This shield bolts a 5 kW servomotor to a gear unit and holds the shaft's front bearing. Stations run rearward from the flange face. The gear unit takes a 200 mm flange with a 130 j6 spigot 3.5 mm high, and four M10 bolts on 165 mm at 45 degrees. A dish 51.5 mm across turns with the shaft and ends at 8.4. Behind it come a 52 × 7 mm lip seal from 11 and an 80 × 21 mm ball bearing from 21, with a 0.5 mm shim behind its outer ring to take up the end play. The stator housing, 145 mm square but with sides only 95 mm wide and corners stepped in to clear the M10 bolts, meets the shield at 26 with a bore of 134 mm, 8 deep; M6 screws at (±62, ±37) pull it on and a 4 mm dowel at (42.5, −68.5) clocks it. The winding starts at 57. At peak the bearing brings 6.0 kN radially and 2.1 kN axially, either way. Hot gear oil reaches 90 °C. 2,000 a year are needed.

The bearing seat must keep its size when hot and stay true to the spigot, which sets the gears' centre distance. Grey iron grows much like bearing steel, so the 80 mm seat keeps its H7 fit; aluminium would open it by some 0.07 mm. Sand casting gives the ring, the web and the boss in one piece.

The web is 8 mm thick, with six ribs behind it from boss to ring. The boss is 94 mm across, a 7 mm wall round the bearing. Thrust forward goes into a shoulder at 21, thrust rearward into a retaining ring whose groove keeps 3 mm of metal behind it. The seal sits in its own bore in front, behind a hub face at 9 that clears the turning dish.

Spigot, seats and register are turned. Bolt heads get 20 mm seats cut into the neck, leaving 10 mm of flange under them. The register carries an O-ring groove, and the M6 threads are 12 mm deep.

The model, in CadQuery:

```python
"""Flange shield."""

import math
import cadquery as cq

FLANGE_D, RIM_T = 200, 11.5
SPIGOT_D, SPIGOT_H, SPIGOT_LAND_D = 130, 3.5, 124
BOLT_CIRCLE, BOLT_HOLE, BOLT_ANGLES = 165, 11, (45, 135, 225, 315)
RECESS_D, RECESS_MOUTH, RECESS_FLOOR, RECESS_DRAFT, RECESS_R = 117, -1.5, 11, 9, 5
HUB_D, HUB_FACE = 83, 9
SPOT_D, SPOT_DEPTH, SPOT_OPEN = 20, 1.5, 140  # seats of the bolt heads, and the degrees of their edge that lie clear of the neck
WEB_BACK, RING_BORE, BOSS_D, BOSS_END, FLANGE_RIB = 19, 120, 94, 48, 6  # back of the casting
SEAL_D, SEAL_W, SEAL_AT, THROAT_D = 52, 7, 11, 48  # seat of a DIN 3760 lip seal
SAND_STOCK, SAND_DRAFT, SAND_R = 2.5, 2, 3
EDGE, FINE_EDGE, LEAD_IN = 0.5, 0.3, 1
FRAME, FACE_W, TUBE_D, CORNER_R = 145, 95, 143.6, 1
HOUSING_AT = 26
REGISTER_D = 134
REGISTER_H = 7
REGISTER_PLAY = 0.08
CORD_GROOVE_D = 130.8
CORD_GROOVE_W = 2.65
CORD_GROOVE_AT = 2
TIE_X = 62
TIE_Y = 37
TIE_D = 6
TIE_TAP = 12
DOWEL_SPOT = (42.5, -68.5)
DOWEL_DEPTH = 7
DOWEL_HOLE = 4.3
FRONT_BEARING, FRONT_BEARING_AT, BEARING_SHOULDER_D, FRONT_SEAT_D = (35, 80, 21), 21, 70, 80.01  # H7: the outer ring has a standing load
BORE_RING = (83.5, 2.65, 2.5, 7)
SHIM_T = 0.5
FRONT_BEARING_END = FRONT_BEARING_AT + FRONT_BEARING[2]
BORE_RING_AT = FRONT_BEARING_END + SHIM_T
BORE_GROOVE_AT = BORE_RING_AT + BORE_RING[2] - BORE_RING[1]


def slope(degrees):
    return math.tan(math.radians(degrees))


def polar(r, degrees):
    return r * math.cos(math.radians(degrees)), r * math.sin(math.radians(degrees))


def corners(x, y):
    return [(x, y), (-x, y), (-x, -y), (x, -y)]


def diagonals(circle):
    return [polar(circle / 2, angle) for angle in BOLT_ANGLES]


def outline(points):
    """A closed outline; a third number rounds that corner."""
    flat = [p[:2] for p in points]
    sketch = cq.Sketch().polygon(flat + flat[:1])
    for x, y, radius in (p for p in points if len(p) == 3):
        sketch = sketch.reset().vertices(cq.selectors.NearestToPointSelector((x, y, 0))).fillet(radius)
    return sketch.reset()


def round_piece(points, angle=360):
    """A round piece from the (r, z) corners of its half section."""
    return cq.Workplane("XZ").placeSketch(outline(points)).revolve(angle, (0, 0, 0), (0, 1, 0))


def frame_corners(height=FRAME, grow=0.0, outer=CORNER_R, inner=CORNER_R):
    """The square with stepped corners, grown evenly all round."""
    a, b, w = FRAME / 2 + grow, height / 2 + grow, FACE_W / 2 + grow
    n = math.sqrt((TUBE_D / 2) ** 2 - (FACE_W / 2) ** 2) + grow * slope(22.5)
    quarter = [(a, w, outer), (n, w, inner), (w, n, inner), (w, b, outer)]
    half = quarter + [(-x, y, r) for x, y, r in reversed(quarter)]
    return half + [(-x, -y, r) for x, y, r in half]


def frame_outline(z, *sizes, **named):
    return cq.Workplane("XY", origin=(0, 0, z)).placeSketch(outline(frame_corners(*sizes, **named)))


def tap_drill(thread):
    return thread - {3: 0.5, 4: 0.7, 5: 0.8, 6: 1, 8: 1.2}[thread]


def blind_hole(d, depth, thread=0, thread_depth=0):
    """A drilled hole with its point, sunk along -z; a thread stands at its major diameter."""
    mouth = [(thread / 2, 0), (thread / 2, -thread_depth), (d / 2, -thread_depth)] if thread else [(d / 2 + 0.3, 0), (d / 2, -0.3)]
    return round_piece([(0, 0), *mouth, (d / 2, -depth), (0, -depth - d / 2 * slope(31))])


def tapped_hole(thread, depth):
    return blind_hole(tap_drill(thread), depth + 2, thread, depth)


def register_outline(way):
    """Spigot with O-ring groove and lead-in, from its shoulder at z = 0 along way."""
    r, g, a, b = (REGISTER_D - REGISTER_PLAY) / 2, CORD_GROOVE_D / 2, CORD_GROOVE_AT, CORD_GROOVE_AT + CORD_GROOVE_W
    return [(x, way * z) for x, z in [(r, 0), (r, a), (g, a), (g, b), (r, b), (r, REGISTER_H - LEAD_IN), (r - EDGE, REGISTER_H)]]


def edge_at(e):
    """Radius, angle and height of the middle of an edge."""
    p = e.positionAt(0.5)
    return math.hypot(p.x, p.y), math.degrees(math.atan2(p.y, p.x)), p.z


def flange_casting():
    """The iron casting with its machining stock; it parts at the back of the rim."""
    s, t = SAND_STOCK, slope(SAND_DRAFT)
    recess = lambda z: RECESS_D / 2 - (z - RECESS_MOUTH) * slope(RECESS_DRAFT)
    hub = lambda z: HUB_D / 2 + (z - HUB_FACE) * slope(RECESS_DRAFT)
    ring_end, throat, seat = HOUSING_AT + REGISTER_H + s, THROAT_D / 2 - s, FRONT_BEARING[1] / 2 - s
    casting = round_piece([
        (throat - EDGE, RIM_T), (throat, HUB_FACE - s), (hub(HUB_FACE - s), HUB_FACE - s), (hub(RECESS_FLOOR), RECESS_FLOOR, 2),
        (recess(RECESS_FLOOR), RECESS_FLOOR, RECESS_R), (recess(-SPIGOT_H - s), -SPIGOT_H - s), (SPIGOT_D / 2 + s, -SPIGOT_H - s),
        (SPIGOT_D / 2 + s + EDGE / 2, -s, SAND_R), (FLANGE_D / 2 + s - EDGE, -s), (FLANGE_D / 2 + s, RIM_T),
        (REGISTER_D / 2 + s + (ring_end - RIM_T) * t, RIM_T), (REGISTER_D / 2 + s, ring_end),
        (RING_BORE / 2, ring_end), (RING_BORE / 2 - (ring_end - WEB_BACK) * t, WEB_BACK, SAND_R),
        (BOSS_D / 2 + (BOSS_END + s - WEB_BACK) * t, WEB_BACK, SAND_R), (BOSS_D / 2, BOSS_END + s),
        (seat, BOSS_END + s), (seat - LEAD_IN, FRONT_BEARING_AT + s, SAND_R), (throat, FRONT_BEARING_AT + s)])

    # neck that matches the housing
    neck = frame_outline(RIM_T, grow=(HOUSING_AT - RIM_T) * t, outer=SAND_R, inner=2 * SAND_R).extrude(HOUSING_AT + s - RIM_T, taper=SAND_DRAFT)
    casting = casting.union(neck.cut(cq.Workplane("XY").circle(REGISTER_D / 2).extrude(BOSS_END)))

    def neck_root(e):
        r, _, z = edge_at(e)
        return abs(z - RIM_T) < 0.01 and REGISTER_D / 2 < r < FLANGE_D / 2

    def ring_root(e):
        r, _, z = edge_at(e)
        return abs(z - HOUSING_AT - s) < 0.01 and r < REGISTER_D / 2 + s + 1

    casting = casting.edges().filter(neck_root).fillet(SAND_R)
    casting = casting.edges().filter(ring_root).fillet(SAND_R / 2)

    # ribs from the bearing boss to the ring
    rib_end = HOUSING_AT + REGISTER_H - 2
    ribs = (
        cq.Workplane("XY", origin=(0, 0, WEB_BACK - 1))
        .polarArray((BOSS_D + RING_BORE) / 4, 0, 360, 6)
        .rect((RING_BORE - BOSS_D) / 2 + 4, FLANGE_RIB + 1)
        .extrude(rib_end - WEB_BACK + 1, taper=2 * SAND_DRAFT)
    )
    casting = casting.union(ribs)

    def hollow(e):
        """Where a rib meets the boss, the web or the ring; its own long top edges stay sharp."""
        r, angle, z = edge_at(e)
        aside = r * math.sin(math.radians((angle + 30) % 60 - 30))
        top_edge = e.geomType() == "LINE" and z > rib_end - 0.01
        return (
            BOSS_D / 2 - 1 < r < RING_BORE / 2 + 1
            and WEB_BACK - 0.01 < z < rib_end + 0.01
            and abs(aside) < FLANGE_RIB / 2 + 1
            and not top_edge
        )

    return casting.edges().filter(hollow).fillet(2)


seat, groove = FRONT_SEAT_D / 2, BORE_GROOVE_AT + BORE_RING[1]
inward = (SPIGOT_LAND_D - RECESS_D) / 2, RECESS_MOUTH + SPIGOT_H
spot_edge = (
    round_piece([(SPOT_D / 2 - EDGE, RIM_T - 2 * EDGE), (SPOT_D / 2 + 2 * EDGE, RIM_T + EDGE), (SPOT_D / 2 - EDGE, RIM_T + EDGE)], SPOT_OPEN)
    .rotate((0, 0, 0), (0, 0, 1), -SPOT_OPEN / 2)
    .translate((BOLT_CIRCLE / 2, 0, 0))
)
machined = round_piece([
    (SEAL_D / 2 + EDGE, HUB_FACE), (HUB_D / 2 - FINE_EDGE, HUB_FACE), (HUB_D / 2 + FINE_EDGE, HUB_FACE + 2 * FINE_EDGE),
    (HUB_D / 2 + 1, HUB_FACE), (RECESS_D / 2 - inward[0], RECESS_MOUTH + inward[1]),
    (SPIGOT_LAND_D / 2, -SPIGOT_H), (SPIGOT_D / 2 - EDGE, -SPIGOT_H), (SPIGOT_D / 2, EDGE - SPIGOT_H), (SPIGOT_D / 2, 0),
    (FLANGE_D / 2 - EDGE, 0), (FLANGE_D / 2, EDGE), (FLANGE_D / 2, RIM_T - EDGE), (FLANGE_D / 2 - 2 * EDGE, RIM_T + EDGE), (FLANGE_D / 2 - 2 * EDGE, HOUSING_AT),
    *[(r, HOUSING_AT + z) for r, z in register_outline(1)],
    (BOSS_D / 2 + 3, HOUSING_AT + REGISTER_H), (BOSS_D / 2 + 3, BOSS_END), (seat + LEAD_IN, BOSS_END), (seat, BOSS_END - LEAD_IN),
    (seat, groove), (BORE_RING[0] / 2, groove), (BORE_RING[0] / 2, BORE_GROOVE_AT), (seat, BORE_GROOVE_AT),
    (seat, FRONT_BEARING_AT), (BEARING_SHOULDER_D / 2, FRONT_BEARING_AT), (BEARING_SHOULDER_D / 2, FRONT_BEARING_AT - 1),
    (THROAT_D / 2, FRONT_BEARING_AT - 1), (THROAT_D / 2, SEAL_AT + SEAL_W), (SEAL_D / 2, SEAL_AT + SEAL_W),
    (SEAL_D / 2, HUB_FACE + LEAD_IN)])
shield = flange_casting().intersect(machined)
shield = (
    shield.copyWorkplane(cq.Workplane("XY", origin=(0, 0, HOUSING_AT)))
    .pushPoints(diagonals(BOLT_CIRCLE))
    .cboreHole(BOLT_HOLE, SPOT_D, HOUSING_AT - RIM_T + SPOT_DEPTH)
)
shield = shield.edges("%CIRCLE").filter(lambda e: math.isclose(e.radius(), BOLT_HOLE / 2)).chamfer(FINE_EDGE)
for angle in BOLT_ANGLES:
    shield = shield.cut(spot_edge.rotate((0, 0, 0), (0, 0, 1), angle))
for x, y in corners(TIE_X, TIE_Y):
    shield = shield.cut(tapped_hole(TIE_D, TIE_TAP).translate((x, y, HOUSING_AT)))
shield = shield.cut(blind_hole(DOWEL_HOLE, DOWEL_DEPTH + 1).translate((*DOWEL_SPOT, HOUSING_AT)))

result = shield
```
